An open drawer tips forward unless something holds its back end down. This bar does that, under the middle of a small table's top. Heights run down from the top's underside.

- It bridges 452 mm between a front rail and a rear rail. Either may be cut away 6 mm deep from above and 10.5 mm in from its edge, with 4 mm corner radii.
- The front rail is 12 mm thick. The bar's underside must run on level with it.
- Two slide tapes, 12 mm wide and 28 mm apart between centres, are stuck along rail and bar.
- The drawer's back pushes up with 25 N at two thirds open, and with about 100 N when only 70 mm of the drawer is left inside.
- The bar also holds the tabletop down: two 4 x 20 mm countersunk screws, 165 mm either side of its middle, enter the top by 10 mm. Their heads must clear the drawer.
- 300 a year.

The bar is beech, 472 x 40 x 12 mm. Lying flush against the tabletop, it is backed along its whole length, so even 100 N hardly bends it. Its 12 mm thickness carries the front rail's underside on without a step, and 40 mm is exactly the width over the two tapes.

Each end is cut away from below to a 6 mm tongue that drops into the rail and is glued there. The housings are open above, so only the glue keeps the bar from lifting out when the tabletop is pulled up. The shoulders are 451 mm apart, which leaves 0.5 mm of room at each rail. The corners are rounded to 4 mm to match the routed housings.

The screw holes are 4.5 mm, countersunk wide enough for the heads to sit 2 mm below the surface. That keeps them off the drawer and leaves the 10 mm of screw that the top needs.

It is routed and drilled from board, lying flat.

The part in CadQuery (millimetres):

```python
"""Kicker."""

import cadquery as cq

FRAME_D = 500
LEG = 30
RAIL_T = 12
REAR_T = 18
SPAN_Y = FRAME_D - 2 * LEG
ROOM = 0.5
CUTTER_R = 4  # corners of routed recesses and housings
TONGUE = 6
KICKER_W, KICKER_LAP = 40, 10
KICKER_L = SPAN_Y + LEG - REAR_T + 2 * KICKER_LAP
TOP_SCREW = 4
TOP_SCREW_SEAT = 10
TOP_SCREW_Y = 165
SCREW_CLEAR = 4.5
TOP_SCREW_YS = (-TOP_SCREW_Y, TOP_SCREW_Y)
KICKER_HOLES = [(x, 0) for x in TOP_SCREW_YS]
KICKER_SINK = 2 * (TOP_SCREW + RAIL_T - TOP_SCREW_SEAT)

# Underside up; keeps the open drawer from tipping
kicker = (
    cq.Workplane("XY")
    .rect(KICKER_L, KICKER_W)
    .extrude(-RAIL_T)
    .edges("|Z")
    .fillet(CUTTER_R)
    .faces(">Z")
    .workplane(origin=(0, 0, 0))
    .pushPoints([(-KICKER_L / 2, 0), (KICKER_L / 2, 0)])
    .rect(2 * (KICKER_LAP + ROOM), KICKER_W)
    .cutBlind(-(RAIL_T - TONGUE))
    .faces(">Z")
    .workplane(origin=(0, 0, 0))
    .pushPoints(KICKER_HOLES)
    .cskHole(SCREW_CLEAR, KICKER_SINK, 90)
)

result = kicker
```
